Ceramic chips, 5 x 2.5 x 1.2 mm, climb the track of a vibrating bowl in disorder. This piece lets on only those that lie lengthwise in one file; the rest must fall back into the bowl, either here or, if stacked or on edge, at the outlet's wiper.

Datum: bowl axis at the level of the piece's seat; chips end up moving along +x.
- Seat: flat, in the bowl's rim, leaning 2° outward and climbing 2° toward +x. Bowl outside radius 114.
- Track: 12 wide, ends on the ray at 149° from (0, 3), with its floor, beside the wall, about 3 above the seat. Its wall has radius 98 about that point.
- The bowl is open inside radius 86 about (0, 3).
- Outlet: starts at x = 0.2, with its wall at y = 91.3 and its floor 0.3 below the chips' level. A slanted wiper, 1.8 above that floor, turns back chips that are stacked or on edge.
- M4 threads at radius 106, at 98° and 124°.
- Chips rub on it for two shifts a day.
- 300 a year.

A chip falls when its centre passes the edge of the ledge. Lying along the wall, its centre is 1.25 mm out; crosswise it is 2.5, and for a second chip abreast 3.75. A ledge 2 mm wide at its end separates them. Chips on edge or stacked, with centres 0.6 and 1.25 out, stay on it; they are 2.5 and 2.4 high, so the outlet's wiper turns them back.

The ledge's inner edge follows the bowl's opening, at radius 86. The wall is an arc of 115 about (0, -24), so the ledge narrows steadily from 12.7 at the track to 2 at the outlet. At the start the wall stands 0.7 behind the track's wall, and at the end 0.3 inside the outlet's, so no chip meets an edge.

The ledge is 2.5 thick, so chips by the wall step down about 0.5 from the track. The wall is 3 thick and rises 10.5 above it. Outside the wall the floor runs on as a flange for the two M4 screws, clear of the chips.

It is milled in one piece from a laser-cut blank of 304 stainless, which resists the rubbing, then tumbled and polished.

The model, in CadQuery:

```python
"""Selector."""

from math import cos, radians, sin
import cadquery as cq

CLEAR = {3: 3.4, 4: 4.5, 5: 5.5, 6: 6.6, 8: 8.5, 10: 11}


def polar(r, angle, centre=(0, 0)):
    return centre[0] + r * cos(radians(angle)), centre[1] + r * sin(radians(angle))


BOWL_D = 228
TRACK_W = 12
TRACK_R = 86
LEFT = (0, TRACK_W / 4)
TRACK_END = 149
JOINT = 0.2
SELECTOR_R, SELECTOR_H, LEDGE_T, LEDGE_W, WALL_R, WALL_T, WALL_CORNER = 112, 13, 2.5, 2, 115, 3, 2
LEDGE_Y = TRACK_R + LEFT[1] + LEDGE_W  # the selector's wall, where its ledge is narrowest
WALL_AT = (0, LEDGE_Y - WALL_R)
SELECTOR_SCREWS = [polar(106, a) for a in (98, 124)]


def sector(first, last, height, centre=(0, 0)):
    """A wedge wider than the bowl, anticlockwise from first to last."""
    points = [centre, *[polar(BOWL_D, first + (last - first) * k / 3, centre) for k in range(4)]]
    return cq.Workplane("XY").polyline(points).close().extrude(height)


def selector_outline(height):
    return (
        cq.Workplane("XY")
        .circle(SELECTOR_R)
        .extrude(height)
        .intersect(sector(90, TRACK_END - JOINT / 2, height, LEFT))
        .cut(cq.Workplane("XY").center(*LEFT).circle(TRACK_R).extrude(height))
    )


wall = (
    cq.Workplane("XY")
    .center(*WALL_AT)
    .circle(WALL_R + WALL_T)
    .circle(WALL_R)
    .extrude(SELECTOR_H)
    .intersect(selector_outline(SELECTOR_H))
)
screw_holes = (
    cq.Workplane("XY")
    .pushPoints(SELECTOR_SCREWS)
    .circle(CLEAR[4] / 2)
    .extrude(SELECTOR_H)
)

selector = selector_outline(LEDGE_T).union(wall)
selector = selector.faces(">Z").edges(">X").fillet(WALL_CORNER)
selector = selector.cut(screw_holes)

result = selector
```
